The curved 5 mm aluminium side of a submarine's boarding steps hangs free below its lowest cross-plate, and its bottom edge can be kicked or bent. This part stiffens that edge from outside. With x aft of the cabin's axis, the side's outer face lies 366 mm from the middle line at x = 735, 302 at x = 871 and 236 at x = 1,008. That is at the height of the part's top; the side draws in toward its foot, by 0.9 mm over the part's 5 mm at the front and by 1.5 mm at the aft end. The bottom edge is just below the part, and the deck lies 12 mm under the part at the front and 5 mm at the aft end. One goes on each side of the craft, so twelve a year, and every dive takes them under sea water.

A thin edge bends easily outward; a strip that stands square to it resists that with its full width. I make the strip 16 mm wide across the craft, which is 14.4 mm square to its slanting edge, and 5 mm thick, as thick as the side it is welded to, so both heat alike.

It is laser-cut from 5052 sheet, the usual weldable marine grade. The inner edge is an arc through the three given points, set back by 0.05 mm so that it drops into place before welding. That gap holds only at the top: the side draws in below it, while the cut edge is square, so underneath the gap is 0.9 mm at the front and 1.5 mm at the aft end. A weld bead along the top, round both ends and back underneath closes it to the sea. The outer edge is the same arc, moved 16 mm straight out from the middle line.

The strip is flat and has no top or bottom of its own. Turned over, it fits the opposite side, so one cutting file serves both. There are no holes.

Left sharp, the front outer corner is a bare 65° point at toe height, and it can cut a foot. Both outer corners are therefore rounded to a 5 mm radius in the cutting file. The outer edge and the two ends are then broken by 0.5 mm, on both faces alike, before welding.

The model, in CadQuery:

```python
"""Cheek ledge."""

import math
import cadquery as cq

CHEEK_T = 5
CHEEK_R, CHEEK_CENTRE, CHEEK_AXIS = 830, (430, 400, 1460), (0.89, 0.36, 0.29)  # the port cheek's inner face
LEDGE_X, LEDGE_Z, LEDGE_W, LEDGE_T = (735, 1008), 1317, 16, 5  # along the foot of each cheek
LEDGE_ROUND, LEDGE_BREAK = 5, 0.5  # its outer corners and open edges, which feet can meet


def on_cheek(x, z, radius=CHEEK_R):
    """The point of the port cheek's inner face that is seen at x, z from the side."""
    axis = cq.Vector(CHEEK_AXIS).normalized()
    p, q = (cq.Vector(x, 0, z) - cq.Vector(CHEEK_CENTRE)).cross(axis), cq.Vector(0, -1, 0).cross(axis)
    return cq.Vector(x, (p.dot(q) - math.sqrt(p.dot(q) ** 2 - q.dot(q) * (p.dot(p) - radius**2))) / q.dot(q), z)


def make_cheek_ledge():
    """Drawn for the port cheek, and turned over for the other."""
    root = [(x, round(min(on_cheek(x, z, CHEEK_R + CHEEK_T).y for z in (LEDGE_Z, LEDGE_Z + LEDGE_T)), 2) - 0.05) for x in (LEDGE_X[0], sum(LEDGE_X) / 2, LEDGE_X[1])]
    outer = [(x, y - LEDGE_W) for x, y in root]
    ledge = (
        cq.Workplane("XY")
        .moveTo(*root[0])
        .threePointArc(root[1], root[2])
        .lineTo(*outer[2])
        .threePointArc(outer[1], outer[0])
        .close()
        .extrude(LEDGE_T)
    )
    for x, y in outer[::2]:
        ledge = ledge.edges(cq.selectors.NearestToPointSelector((x, y, LEDGE_T / 2))).fillet(LEDGE_ROUND)
    return ledge.faces("|Z").edges().sort(lambda edge: edge.Length())[:-2].chamfer(LEDGE_BREAK)  # the longest, above and below, are the welded ones


result = make_cheek_ledge()
```
